- The moving contact of one breaker pole: carries 16 A continuously and opens under faults of up to 10 kA.
- Datum: its pivot, a 5 mm plastic hub, between shoulders 2.2 mm apart. Directions are given with the contact closed.
- Fixed contact: a silver-alloy face 4 × 4 mm, centred 20.5 mm below the pivot and standing 2 mm left of it (neutral: 1.6 mm).
- Spring: 3.5 mm in diameter, 6.3 mm to the right of the pivot. It pushes down with up to 12 N and so closes the contact. A lug below the same place stops the arm when the contact is open.
- A flexible copper braid leaves on the right, 5.8 to 12.5 mm below the pivot.
- From the left, in the line pole: a striker hits 7.5 mm, and a test leaf touches 14.5 mm, below the pivot.
- Indoor air, -5 to 40 °C.
- Two per breaker, 60,000 a year.

Everything that acts on this arm lies in one plane, so it can be a flat L, blanked from 2 mm copper. Copper ETP carries the current with little loss, and silver plating keeps the touching edge from oxidising while it is new. The arc burns so thin a layer off within a few openings under load, and then bare copper meets the fixed contact's silver alloy. Small breakers often work with a copper arm, but its oxide raises the resistance: the temperature rise at 16 A must be measured after the switching life too, not only on new contacts.

The long leg is 4 mm wide, or 8 mm² in section: 2 A/mm² at 16 A. Its left edge is the contact face. It reaches 23 mm from the pivot, 0.5 mm past the fixed contact's lower edge. The current leaves through the braid before it gets to the pivot, so the plastic hub isn't in its path.

The short leg is 8.6 mm long and so reaches past the spring's outer edge, at 8.05 mm. The spring gives 12 × 6.3 / 20.5 = 3.7 N at the contact. That bends the long leg most where it meets the eye: 3.7 × 16.7 / 5.3 = 12 MPa, which is little for copper.

The eye is 8.6 mm across with a 5.1 mm bore, and turns freely on the hub.

The model, in build123d:

```python
"""Contact arm."""

from math import radians, sin, tan
from build123d import *

HUB_D = 5
ARM_T = 2
ARM_W = 4
ARM_L = 23
ARM_EYE = 8.6


def bent_line(corners, close=False):
    """Lines through (point, radius) corners, each corner rounded by its own radius."""
    points, stops = [Vector(p) for p, _ in corners], []
    for k, (point, (_, radius)) in enumerate(zip(points, corners)):
        if radius:
            back, on = (points[k - 1] - point).normalized(), (points[(k + 1) % len(points)] - point).normalized()
            half = radians(back.get_angle(on)) / 2
            crown = point + (back + on).normalized() * (radius / sin(half) - radius)
            stops.append([point + back * (radius / tan(half)), crown, point + on * (radius / tan(half))])
        else:
            stops.append([point])
    with BuildLine() as line:
        for stop, following in zip(stops, stops[1:] + stops[:close]):
            if len(stop) == 3:
                ThreePointArc(*stop)
            if (following[0] - stop[-1]).length > 1e-6:
                Line(stop[-1], following[0])
    return line.wire()


def outline(*corners):
    """A polygon; a third number rounds that corner."""
    edge = bent_line([(c[:2], c[2] if len(c) > 2 else 0) for c in corners], close=True)
    with BuildSketch() as sketch:
        make_face(edge.edges())
    return sketch.sketch


def rect(x0, x1, y0, y1, radius=0):
    return outline((x0, y0, radius), (x1, y0, radius), (x1, y1, radius), (x0, y1, radius))


def disc(at, diameter):
    with BuildSketch() as sketch:
        with Locations(tuple(at)):
            Circle(diameter / 2)
    return sketch.sketch


def merged(*shapes, less=()):
    with BuildSketch() as sketch:
        add(list(shapes))
        if less:
            add(list(less), mode=Mode.SUBTRACT)
    return sketch.sketch


def pad(sketches, start, end, draft=0, plane=Plane.XY, mode=Mode.ADD):
    """Extrudes sketches from one level of a plane to another; with draft they narrow on the way."""
    level = plane.offset(start)
    way = level.z_dir * (1 if end > start else -1)
    faces = [level * face for sketch in (sketches if isinstance(sketches, list) else [sketches]) for face in sketch.faces()]
    faces = [face if face.normal_at().dot(way) > 0 else -face for face in faces]
    if draft:
        add([tapered(face, way * abs(end - start), draft) for face in faces], mode=mode)
    else:
        extrude(faces, amount=abs(end - start), dir=way, mode=mode)


def tapered(face, way, angle):
    with BuildPart() as prism:
        extrude(face, amount=way.length, dir=way.normalized())
        walls = [f for f in prism.faces() if abs(f.normal_at().dot(way.normalized())) < 0.5]
        draft(walls, Plane(face.center(), z_dir=way), angle)
    return prism.solid()


half = ARM_W / 2
with BuildPart() as piece:
    pad(merged(disc((0, 0), ARM_EYE), rect(-half, half, -ARM_L, 0, 1), rect(0, 8.6, -half, half, 0.5), less=[disc((0, 0), HUB_D + 0.1)]), -ARM_T / 2, ARM_T / 2)

result = piece.part
```
